- Carries a coil's wire over one end of a steel motor tooth and keeps the turns from sliding off.
- Datum: the motor's axis, x along the tooth, z = 0 on the stack's end.
- Tooth: 2.8 mm wide from x = 18.55 to 23.25. Its shoe is 4.6 mm wide and reaches in to the 18.1 mm bore radius. The stack is 8.05 mm long, with a cap at each end.
- Pits in the stack's end: 1.0 mm diameter, 0.175 mm deep, at x = 19.8 and 23.0.
- A 0.13 mm epoxy coat runs round the stack's edges. A strip 1.6 mm wide along the tooth's middle and the shoe's front, from the bore to x = 18.35, stay bare.
- Wire: 0.58 mm, in layers of 7, 6 and 7 at 0.61 mm pitch, 0.2 mm clear of the steel. It enters from the outer side. Steel jaws back the cap's cheeks while the tooth is wound.
- Resin is cast round it, from the 18.1 mm bore radius out to radius 23.8.
- Winding at about 90 °C, briefly 125 °C.
- 180,000 a year.

With 180,000 a year and walls down to 0.3 mm, this is an injection moulding. PA6 insulates and melts far above 125 °C; its ageing there is to be tested.

The crown is 3.2 mm wide, which holds the first layer 0.2 mm off the tooth's flanks. Its upper corners have a 0.6 mm radius for the wire. Two cheeks stand 4.3 mm apart, room for seven turns, and rise 2.2 mm, to about the middle of the third layer. A window in the outer cheek lets the wire in.

The underside is relieved by 0.15 mm for the epoxy coat, so the cap sits on the bare strip and the shoe's front. Two 0.9 mm pegs locate it in the pits. Two prongs stand astride the shoe with 0.15 mm of play a side. They are 3.9 mm long, so those of opposite caps don't meet, and have 0.5° of draft. The play is for the coat: behind x = 18.35 it covers the shoe's flanks too, 0.13 mm thick, which leaves 0.02 mm a side. With a play of only 0.05 mm the prongs would foul it by up to 0.08 mm a side.

The gate lies in a pocket 0.5 mm deep in the crown's outer end, because only 0.15 mm of resin covers the cheek there.

CAD program (CadQuery, mm):

```python
"""End cap."""

import math

import cadquery as cq

BORE_D = 36.2
IRON_D = 49.6
SHOE_W = 4.6
SHOE_X = 18.55  # back of the shoe
TOOTH_W = 2.8
YOKE_X = 23.25  # floor of the slot
LOCK_PLACES = [(19.8, 0), (23.0, 0)]  # the locks of the stack's sheets, which leave the pits in its end
COAT_ROOM = 0.15
WIRE_ROOM = 0.2  # iron to wire
CAP_W, CAP_H, CAP_R = TOOTH_W + 2 * WIRE_ROOM, 0.8, 0.6  # the crown that the wire lies on
CAP_SEAT_W, CAP_SEAT_X = 1.6, 18.35  # it is glued on a bare strip of the tooth and on the shoe's front
PEG_D, PEG_H = 0.9, 0.15  # in the pits of the two locks
PRONG_W, PRONG_L = 0.5, 3.9
PRONG_PLAY = 2 * COAT_ROOM  # between the two prongs and the shoe, whose flanks are coated behind CAP_SEAT_X
FRAME_W = SHOE_W + PRONG_PLAY + 2 * PRONG_W
CHANNEL_X0, CHANNEL_X1 = SHOE_X + WIRE_ROOM, YOKE_X - WIRE_ROOM  # the inner faces of the two cheeks
CHEEK_R0, CHEEK_R1 = 18.3, 23.65  # their backs, under the resin
CHEEK_W, CHEEK_H, CHEEK_CORNER_R = 6.0, 2.2, 1.0  # to the middle of the outer turns
CHEEK_ROOT_R = 0.25
WINDOW_W, SILL_H = 4.3, 0.45  # in the outer cheek, for the wire's way in
GATE_POCKET_W, GATE_POCKET_DEPTH, GATE_POCKET_R = 1.8, 0.5, 0.3  # in the crown's outer end: the gate's stub stays under the resin
DRAFT = 0.5


def head(width, height, radius, x0, x1):
    """A bar from x0 to x1 with two round upper corners, as seen from the bore."""
    return (
        cq.Workplane("YZ", origin=(x0, 0, 0))
        .center(0, height / 2)
        .rect(width, height)
        .extrude(x1 - x0)
        .edges("|X and >Z")
        .fillet(radius)
    )


def prong_outline(z, inset):
    """The section of the prong on the +Y side, drawn in by the draft."""
    r = BORE_D / 2 + inset
    x1 = CHANNEL_X0 - inset
    y0, y1 = FRAME_W / 2 - PRONG_W + inset, FRAME_W / 2 - inset
    start, middle, end = [(math.sqrt(r**2 - y**2), y) for y in (y0, (y0 + y1) / 2, y1)]
    return (
        cq.Workplane("XY", origin=(0, 0, z))
        .moveTo(*start)
        .lineTo(x1, y0)
        .lineTo(x1, y1)
        .lineTo(*end)
        .threePointArc(middle, start)
        .wire()
        .val()
    )


def cap_body():
    """Lies on the end of a stack (z = 0): a crown between two cheeks, the frame over the tooth's face, and two prongs astride the shoe."""
    ring = cq.Workplane("XY").circle(CHEEK_R1).circle(CHEEK_R0).extrude(CHEEK_H)
    frame = (
        cq.Workplane("XY")
        .moveTo(CHANNEL_X0 - 1, 0)
        .rect(2, FRAME_W)
        .extrude(CAP_H)
        .cut(cq.Workplane("XY").circle(BORE_D / 2).extrude(CAP_H))
    )
    prong = cq.Workplane(
        obj=cq.Solid.makeLoft(
            [prong_outline(0, 0), prong_outline(-PRONG_L, PRONG_L * math.tan(math.radians(DRAFT)))]
        )
    )
    return (
        head(CHEEK_W, CHEEK_H, CHEEK_CORNER_R, CHANNEL_X0 - 1, CHANNEL_X0)
        .union(head(CHEEK_W, CHEEK_H, CHEEK_CORNER_R, CHANNEL_X1, CHANNEL_X1 + 1))
        .union(head(CAP_W, CAP_H, CAP_R, CHANNEL_X0, CHANNEL_X1))
        .intersect(ring)
        .union(frame)
        .union(prong)
        .union(prong.mirror("XZ"))
    )


window = (
    cq.Workplane("XY", origin=(CHANNEL_X1, 0, SILL_H))
    .box(1, WINDOW_W, CHEEK_H, centered=(False, True, False))
    .cut(head(CAP_W, CAP_H, CAP_R, CHANNEL_X1, CHANNEL_X1 + 1))
)

# room for the coat
coat = (
    cq.Workplane("XY", origin=(CAP_SEAT_X, 0, 0))
    .box(CHANNEL_X0 - CAP_SEAT_X, SHOE_W + PRONG_PLAY, COAT_ROOM, centered=(False, True, False))
    .union(
        cq.Workplane("XY", origin=(CHANNEL_X0, 0, 0))
        .box(CHEEK_R1 - CHANNEL_X0, CHEEK_W, COAT_ROOM, centered=(False, True, False))
    )
    .cut(cq.Workplane("XY").rect(IRON_D, CAP_SEAT_W).extrude(COAT_ROOM))
)

pegs = cq.Workplane("XY").pushPoints(LOCK_PLACES).circle(PEG_D / 2).extrude(-PEG_H)

# the gate's pocket, which also leaves a flat on the outer peg
gate_pocket = (
    cq.Workplane("XY", origin=(CHEEK_R1, 0, 0))
    .box(2 * GATE_POCKET_DEPTH, GATE_POCKET_W, 2 * CAP_H)
    .edges("|Z")
    .fillet(GATE_POCKET_R)
)

result = (
    cap_body()
    .cut(window)
    .cut(coat)
    .edges(
        cq.selectors.BoxSelector(
            (CHANNEL_X0 - 0.01, -CAP_W / 2 - 0.01, COAT_ROOM + 0.01),
            (CHANNEL_X0 + 0.01, CAP_W / 2 + 0.01, CAP_H + 0.01),
        )
    )
    .fillet(CHEEK_ROOT_R)
    .union(pegs)
    .cut(gate_pocket)
)
```
